A forearm cuff has to slide along a slot in a 3 mm steel arm and swivel at the same time, quietly and without grease. The slot is 7.5 mm wide, with a bend of 70 mm radius on its centre line. The cuff's stud ends in a 14 mm face, 2 mm short of the arm's inner face, and a 5 mm screw shoulder goes on from it through the slot. A spring presses a 14 mm washer against the arm's outer face, and it must press on the arm, not on this piece. A spasm puts 158 N across the slot. One sits at each side of the cuff: 2,400 a year, in dry rooms.

Acetal slides dry on steel, and at this number a moulded piece comes out finished. It has two features, a round flange and a tongue.

The flange, 16 mm across and 2 mm thick, fills the gap between stud and arm and covers the slot's edges. The tongue is 7 mm wide, for 0.5 mm of play, and 13 mm long, with round ends and 6 mm of flat side. Over 6 mm the bend's inner wall bows by only 6²/(8 × 66) = 0.07 mm, so the tongue passes without jamming. The flats carry 158 N on about 6 x 2.5 mm, or 10.5 MPa. A round bush would touch along a line and wear there.

The tongue is 2.8 mm high, 0.2 less than the arm, so the washer bears on steel. The 5.2 mm hole turns on the screw's shoulder and leaves 0.9 mm of wall on each side. A 0.3 mm chamfer eases the tongue into the slot.

The part in OpenSCAD (millimetres):

```openscad
// Slide shoe. Its tongue runs in the arm's slot, and the cuff swivels in its hole.

$fn = 96;
eps = 0.01;

ARM_T = 3;
SLOT_W = 7.5;
SHOE_W = SLOT_W - 0.5;
SHOE_FLAT = 6;
SHOE_H = ARM_T - 0.2;
SHOE_FLANGE_D = 16;
SHOE_FLANGE_T = 2;
SHOE_HOLE = 5.2;
SHOE_CHAMFER = 0.3;

// Tongue with a chamfered top edge, standing on z = 0 and sunk by eps
module tongue() {
    hull()
        for (x = [-SHOE_FLAT / 2, SHOE_FLAT / 2])
            translate([x, 0, 0]) {
                translate([0, 0, -eps])
                    cylinder(d = SHOE_W, h = SHOE_H - SHOE_CHAMFER + eps);
                cylinder(d = SHOE_W - 2 * SHOE_CHAMFER, h = SHOE_H);
            }
}

module shoe() {
    difference() {
        union() {
            cylinder(d = SHOE_FLANGE_D, h = SHOE_FLANGE_T);
            translate([0, 0, SHOE_FLANGE_T])
                tongue();
        }
        translate([0, 0, -eps])
            cylinder(d = SHOE_HOLE, h = SHOE_FLANGE_T + SHOE_H + 2 * eps);
    }
}

shoe();
```
